The mower's cooler draws air through a screen that swings open like a door, hinged on the right. Its left cheek is missing. It should let air in from the side and keep chaff out.

x runs to the rear, z up from the ground. The cooler ends at x 857. The door's rear face slopes from x 918 at z 346 to x 1,002 at z 1,015. The cheek lies against the inside of that face's folded edge, which has 5.5 mm holes at x 919, z 497; x 945, z 705; and x 971, z 914.

Two latch keepers sit on the cheek's outside, each with two M5 screws at x 880: z 484 and 510, and z 746 and 772. Rubber latches pull them forward by hand force.

It gets wet, is brushed clean, and shakes with the engine. One per machine, 300 a year.

The cheek must be grille and structure in one, since the latches pull on it. I laser the slots straight into 2.5 mm DC01 sheet, so there is no separate mesh to frame. It stays flat and is powder coated.

Its outline follows the door: 669 mm high, 53 wide at the foot and 137 at the top, with a 26 mm radius at the upper rear corner. The front edge stands at x 860, 3 mm behind the cooler. Left bare, this edge is pulled on by the rubber latches until it chafes the cooler. So a push-on rubber edge trim for 2.5 mm sheet, 3 mm thick over the edge, fills the gap and stops the door. It goes on after coating, between the keepers from z 520 to 735, and is at most 10 mm deep, as the slots start 11 mm behind the edge.

The slots are 3.5 x 34 mm, narrow enough to stop most chaff, and upright, so a brush runs along them. At a pitch of 9 x 40 mm they would open 33% of the field; with those left out round the holes and at the edges, the 75 that remain open 26%.

Seven 5.5 mm holes take the door's and the keepers' screws. No slot's centre lies within 29 mm of a hole, so the latches pull on solid sheet. The lowest 177 mm, where the cheek is narrowest, also stays closed.

CAD program (CadQuery, mm):

```python
"""Left screen side, drawn flat: x is the machine's, y is the height z above the ground, and z points out of the machine."""

import math
import cadquery as cq

CLEAR = {5: 5.5, 6: 6.6, 8: 9, 10: 11, 12: 13.5, 16: 17.5}  # clearance holes, ISO 273
SCREEN = [(862, 346), (918, 346), (1002, 1015), (862, 1015), (862, 950)]
SCREEN_T = 2.5
SCREEN_LATCH_Z = (497, 759)
SCREEN_SEAM = 858


def mesh_slots(corners, size, pitch, keep_clear=()):
    """The middles of a field of slots inside a convex anticlockwise polygon."""
    w, h = size
    inside = lambda x, y: all((b[0] - a[0]) * (y - a[1]) >= (b[1] - a[1]) * (x - a[0]) for a, b in zip(corners, corners[1:] + corners[:1]))
    xs, ys = zip(*corners)
    columns = range(math.floor(min(xs) / pitch[0]), math.ceil(max(xs) / pitch[0]) + 1)
    rows = range(math.floor(min(ys) / pitch[1]) - 1, math.ceil(max(ys) / pitch[1]) + 1)
    middles = [(i * pitch[0], (j + i % 2 / 2) * pitch[1]) for i in columns for j in rows]
    return [
        (x, y)
        for x, y in middles
        if all(math.dist((x, y), p) > h / 2 + 12 for p in keep_clear)
        and all(inside(x + i * w / 2, y + j * h / 2) for i in (-1, 1) for j in (-1, 1))
    ]


LATCH_SCREWS = [(x, z) for x in (-30, 22) for z in (-13, 13)]
SEAM_SCREWS = [(SCREEN_SEAM + x, z0 + z) for z0 in SCREEN_LATCH_Z for x, z in LATCH_SCREWS]
SCREEN_UP = (cq.Vector(*SCREEN[2]) - cq.Vector(*SCREEN[1])).normalized()
SCREEN_IN = cq.Vector(-SCREEN_UP.y, SCREEN_UP.x)
SIDE_SCREWS = [(h, 19) for h in (150, 360, 570)]  # up the rear face, and in from it


def screen_point(h, deep):
    """The point h up the outside of the rear face and deep in from it."""
    p = cq.Vector(*SCREEN[1]) + SCREEN_UP * h + SCREEN_IN * (deep - SCREEN_T / 2)
    return (p.x, p.y)


(x, z0), z1 = SCREEN[0], SCREEN[2][1]
rise = lambda z: screen_point((z - SCREEN[1][1] - 6 * SCREEN_UP.x) / SCREEN_UP.y, 6)[0]
corners = [(x - 2, z0), (rise(z0), z0), (rise(z1), z1), (x - 2, z1)]  # the front edge takes a push-on rubber trim from z 520 to 735, 3 thick and at most 10 deep
spots = [p for p in SEAM_SCREWS if p[0] > SCREEN_SEAM] + [screen_point(*p) for p in SIDE_SCREWS]
field = [(x + 8, z0 + 110), (rise(z0 + 110) - 27, z0 + 110), (rise(z1 - 16) - 27, z1 - 16), (x + 8, z1 - 16)]
slot = (3.5, 34)

plate = cq.Workplane("XY").polyline(corners).close().extrude(SCREEN_T)
plate = plate.edges("|Z").edges("not >X").fillet(3)
plate = plate.edges("|Z").edges(">X").fillet(26)

slots = cq.Workplane("XY").pushPoints(mesh_slots(field, slot, (9, 40), spots)).rect(*slot).extrude(SCREEN_T)
screws = cq.Workplane("XY").pushPoints(spots).circle(CLEAR[5] / 2).extrude(SCREEN_T)

result = plate.cut(slots).cut(screws)
```
